- Piston with rod that lifts the jaw linkage of an air stapler. Heights are from the cylinder's floor, where it rests.
- Cylinder: 32 mm bore; air enters by six 2 mm holes in the floor on a 28 mm circle. Stroke 22.6 mm.
- Guide: a bronze bush, 10 mm bore, from height 36 to 52. It should do all the guiding.
- Return spring: 27.8 mm outside, 24.4 mm inside, lower end at height 7, pushing down with 32 to 53 N.
- Linkage: a steel bridge on a sleeve and 15 mm washers, stacked from height 55 and held by an M5 screw from above. The fitter must be able to hold the rod while tightening.
- Force 563 N at 7 bar, with about 45 N sideways at the rod's end.
- Moist, oiled air; one cycle a second.
- 1,500 per year.

Disc and rod are one piece, turned from 303 stainless, so there is no joint to work loose and moist air doesn't rust the rod.

The rod is 9.96 mm for the 10 mm bush, and the whole piece is 55 mm long. The disc is 31.7 mm, 0.15 mm clear all round, so only its O-ring touches the bore and the bush takes the side pull. The ring is 28 x 2 in a groove 28.4 mm across, squeezed 10%.

The underside is hollowed, 30 mm wide by 0.8 mm deep and 24 mm wide by 4.5 mm deep. This gives the first air room to spread under the disc. The web left beside the rod is 2.5 mm. Taken as a plain cantilever, 508 N at 6.5 mm round a 31 mm circumference gives about 100 MPa, which the steel bears.

The rod's end has an M5 thread 12 mm deep, and two flats 8 mm apart for a spanner. The flats are 4 mm long, but at rest only 3 mm shows between the bush and the first washer. A common 8 mm spanner is too thick for that, so the fitter needs a thin one, 2.5 mm at most.

The part in FreeCAD (millimetres):

```python
"""Clamp piston."""

import FreeCAD as App
import Part
from FreeCAD import Vector

SIDES = (-1, 1)
PITCH = {3: 0.5, 4: 0.7, 5: 0.8, 6: 1}
GLAND = {1.5: 2, 2: 2.5}  # groove width for each O-ring cord
ROD = 10
CLAMP_BORE, DISC_T, CLAMP_L = 32, 7, 55

DISC_D, HOLLOWS = CLAMP_BORE - 0.3, [(30, 0.8), (24, 4.5)]  # only its ring touches the bore; the hollows take the first rush of air
GROOVE_D = 28.4
TAP, TAP_DEPTH = 5, 12
ROD_FLATS, ROD_FLAT_L = 8, 4

# disc and rod
disc = Part.makeCylinder(DISC_D / 2, DISC_T)
rod = Part.makeCylinder((ROD - 0.04) / 2, CLAMP_L - 0.5 - DISC_T, Vector(0, 0, DISC_T))
rod_end = Part.makeCone((ROD - 0.04) / 2, (ROD - 1) / 2, 0.5, Vector(0, 0, CLAMP_L - 0.5))
piston = disc.fuse(rod).fuse(rod_end)

# O-ring groove
groove_z = DISC_T / 2 - GLAND[2] / 2
groove = Part.makeCylinder(CLAMP_BORE / 2 + 1, GLAND[2], Vector(0, 0, groove_z)).cut(
    Part.makeCylinder(GROOVE_D / 2, GLAND[2], Vector(0, 0, groove_z))
)
piston = piston.cut(groove)

for d, deep in HOLLOWS:
    piston = piston.cut(Part.makeCylinder(d / 2, deep))

for s in SIDES:
    flat = Part.makeBox(
        ROD, 4, 2 * ROD_FLAT_L,
        Vector(-ROD / 2, s * (ROD_FLATS / 2 + 2) - 2, CLAMP_L - ROD_FLAT_L),
    )
    piston = piston.cut(flat)  # for a spanner

# tapped hole in the rod's end, with the drill's point
drill_d = round(TAP - PITCH[TAP], 1)
drill_depth = TAP_DEPTH + 3 * PITCH[TAP]
point_l = 0.3 * drill_d
thread = Part.makeCylinder(TAP / 2, TAP_DEPTH + 1, Vector(0, 0, CLAMP_L - TAP_DEPTH))
drill = Part.makeCylinder(drill_d / 2, drill_depth, Vector(0, 0, CLAMP_L - drill_depth))
point = Part.makeCone(0, drill_d / 2, point_l, Vector(0, 0, CLAMP_L - drill_depth - point_l))

result = piston.cut(thread).cut(drill).cut(point).removeSplitter()
Part.show(result)
```
